Design the rim for the wheels of a push-along toy, 800,000 a year. All positions are measured outward from the middle of the wheel pin's collar.

- The pin is fixed in the vehicle and the rim turns on it. The shank is 4.7 mm. The collar is 6.0 mm across and reaches to 0.8 mm. A springy lip, 5.3 mm across, holds the rim from 7.1 to 7.9 mm.
- The tyre is hollow rubber, 13 mm wide, with its inner side at 2 mm. Its two beads are 1.8 mm thick and 29.3 mm in bore, and must be stretched in place and kept apart. Inside, it is open to 37 mm diameter.
- When a child presses the toy's hand pump, a wheel carries 16 N at the tyre's middle.
- For other builds it needs six 4.9 mm pin holes on an 8 mm radius.
- Indoor floors, no oil.

The tyre shapes the outside. The two bead seats are 30 mm across, so the 29.3 mm beads sit stretched by 0.7 mm. Between them a ridge stands 1 mm high and 9.2 mm wide and keeps the beads from sliding inward. Fitting stretches a bead over 32 mm, about 9%, which rubber takes.

The hub runs from 0.1 to 7.9 mm, with a 4.9 mm hole and a 6.2 × 0.8 mm counterbore at each end: one clears the collar, the other receives the lip. A 1.4 mm web, 3.5 mm out from the datum, joins hub and rim. Six bosses, 6.8 mm across, carry the extra pin holes and stiffen the web.

ABS is injection moulded with the parting on the crown of the ridge. The ridge falls away slightly to both sides for release, and no parting line crosses a bead seat. The dish opens outward and its wall thickens from 1.2 mm toward the web, so the core draws freely.

The part in FreeCAD (millimetres):

```python
"""Rim. z = 0 at the pin's collar, the dish open toward +Z."""

import FreeCAD as App
import Part
from FreeCAD import Vector
from math import cos, pi, radians, sin, tan

PITCH = 8.0
PLAY = 0.1  # clearance at each end of the hub and beside each bead
WIDTH = PITCH - 2 * PLAY
DRAFT = 0.6  # degrees on high walls
HOLE_D = 4.9
COUNTERBORE_D, COUNTERBORE_H = 6.2, 0.8
TYRE_W = 13.0
TYRE_WALL = 1.8
RIM_D, RIM_INSET, RIM_RIDGE, RIM_LIP = 30.0, 2.0, 1.0, 1.2
RIM_WEB_Z, RIM_WEB, RIM_FLOOR_D, RIM_BOSS_D, RIM_HUB_D, RIM_HOLES = 3.5, 1.4, 25.2, 6.8, 7.3, 6


def lean(height, angle=DRAFT):
    """What a wall of that height loses to the draft."""
    return height * tan(radians(angle))


def turned(*points):
    """A body of revolution about Z through (radius, z) points."""
    corners = [Vector(r, 0, z) for r, z in points]
    profile = Part.Face(Part.makePolygon(corners + corners[:1]))
    return profile.revolve(Vector(0, 0, 0), Vector(0, 0, 1), 360)


def mirrored(half, *middle):
    """A whole profile from its upper half, and any points on z = 0."""
    return [*middle, *half, *[(r, -z) for r, z in reversed(half)]]


def pin_hole(width=WIDTH):
    """The room of a pin hole with both counterbores, along Z; drafted from its middle where the mould's halves form it."""
    r, wide, face = HOLE_D / 2, COUNTERBORE_D / 2, width / 2 + PLAY
    step = width / 2 - COUNTERBORE_H
    half = [(r + lean(step), step), (wide, step), (wide + lean(face - step), face), (0, face)]
    return turned(*mirrored(half, (r, 0)))


def eye(d):
    """A round eye, WIDTH long, drafted both ways from its middle."""
    r, face = d / 2, WIDTH / 2
    return turned((0, -face), (r - lean(face), -face), (r, 0), (r - lean(face), face), (0, face))


r, inner, outer = RIM_D / 2, RIM_INSET, RIM_INSET + TYRE_W
ridge, flank, floor = r + RIM_RIDGE, TYRE_WALL + PLAY, RIM_WEB_Z + RIM_WEB
crown, boss = ridge - lean(TYRE_W / 2), PITCH - PLAY - floor

piece = turned((0, RIM_WEB_Z), (r - RIM_LIP, RIM_WEB_Z), (r - RIM_LIP, inner), (r, inner), (r, inner + flank), (crown, inner + flank),
               (ridge, (inner + outer) / 2),
               (crown, outer - flank), (r, outer - flank), (r, outer), (r - RIM_LIP, outer), (RIM_FLOOR_D / 2, floor), (0, floor))

middle = Vector(0, 0, PITCH / 2)
bodies = [eye(RIM_HUB_D).translated(middle)]
holes = [pin_hole().translated(middle)]
for i in range(RIM_HOLES):
    angle = 2 * pi * i / RIM_HOLES
    x, y = PITCH * cos(angle), PITCH * sin(angle)
    bodies.append(Part.makeCone(RIM_BOSS_D / 2 + lean(boss), RIM_BOSS_D / 2, boss, Vector(x, y, floor)))
    holes.append(Part.makeCone(HOLE_D / 2 - lean(PITCH / 2), HOLE_D / 2 + lean(PITCH / 2), PITCH, Vector(x, y, 0)))

piece = piece.multiFuse(bodies).removeSplitter()
for hole in holes:
    piece = piece.cut(hole)

result = piece.removeSplitter()
Part.show(result)
```
